Please design the mount that joins the front castor to the chassis of a 135 kg floor scrubber. We build 300 a year.

Measure from the floor under the drive axle, x right, y forward, z up. The castor's top plate is at z=100, centred on x=0, y=437, with four M8 holes 61.5 apart in x and 51.5 in y. The chassis plate's underside is at z=211. Below it a cross rib has its front face at y=363, from z=163 up, and behind that two stringers run back at x=±70 to 74.

The castor carries 348 N. When it hits a kerb, its axle at z=37.5 takes 2.5 kN rearward. Above z=190 stay behind y=455, where the skirt's lip and bolts are. The castor must be replaceable with ordinary hand tools, and the area is hosed by its own wash water.

The kerb sets the sizes. About the castor's top plate it gives 2,500 × 62.5 = 156 N·m, so two bolts pull with about 1.5 kN each, 35 mm from the nearest leg. Taken as a cantilever, the 8 mm base sees about 130 MPa; a 4 mm one would pass 500, against 235.

One strip of S235 is laser cut and bent into a U, 148 wide outside, with an inner radius of 10. It is then welded and powder coated. Both ends stay open, so a spanner reaches the nuts.

The legs lean back. Their tops run from y=437 to the rib at 363, where they are welded over its full 48 height, in line with the stringers. At the chassis the moment is 434 N·m, and two legs 8 × 74 give 30 MPa. The front edges slope back above z=140, which keeps them clear of the skirt's lip.

The part in FreeCAD (millimetres):

```python
"""Castor tower. The origin is the centre of the castor's top plate, which the brief puts at x=0, y=437, z=100; the axes point the same way."""

import FreeCAD as App
import Part
from FreeCAD import Vector

SIDES = (1, -1)  # right, left
CLEAR = {3: 3.4, 4: 4.5, 5: 5.5, 6: 6.6, 8: 9}  # ISO 273 clearance holes
FOOT_Z = 215
PLATE = 4  # chassis steel
UNDER_Z = FOOT_Z - PLATE


def rod(d, z0, z1, at=((0, 0),)):
    """A round boss or hole along z at each point or place."""
    return [Part.makeCylinder(d / 2, abs(z1 - z0), Vector(x, y, min(z0, z1))) for x, y in at]


RIB_Y = 363
RIB_HEIGHT = 48
TOWER_HALF = 74
TOWER_LONG = 38
TOWER_PLATE = 8
CASTOR_Y = 437
CASTOR_HEIGHT = 100
CASTOR_HOLES = (61.5, 51.5)


def grid(size, at=(0, 0)):
    return [(at[0] + i * size[0] / 2, at[1] + j * size[1] / 2) for i in SIDES for j in SIDES]


def edges_at(shape, x, z):
    """The edges centred at x to either side, at height z."""
    return [e for e in shape.Edges
            if abs(abs(e.CenterOfMass.x) - x) < 1e-4 and abs(e.CenterOfMass.z - z) < 1e-4]


half, long, high, rib = TOWER_HALF, TOWER_LONG, UNDER_Z - CASTOR_HEIGHT, RIB_Y - CASTOR_Y

# the legs reach back to the rib as gussets, and lean away from the skirt in front
corners = [(-long, 0), (long, 0), (long, 40), (0, high), (rib, high), (rib, high - RIB_HEIGHT), (-long, 40)]
points = [Vector(-half, y, z) for y, z in corners]
tower = Part.Face(Part.makePolygon(points + points[:1])).extrude(Vector(2 * half, 0, 0))
tower = tower.makeFillet(6, [e for e in edges_at(tower, 0, 40) if e.CenterOfMass.y < 0])
tower = tower.makeFillet(10 + TOWER_PLATE, edges_at(tower, half, 0))

# the space between the legs, with the inside radius of the bends
inside = half - TOWER_PLATE
space = Part.makeBox(2 * inside, 4 * half, high, Vector(-inside, -2 * half, TOWER_PLATE))
space = space.makeFillet(10, edges_at(space, inside, TOWER_PLATE))
tower = tower.cut(space)

tower = tower.cut(rod(CLEAR[8], 0, TOWER_PLATE, grid(CASTOR_HOLES)))

result = tower.removeSplitter()
Part.show(result)
```
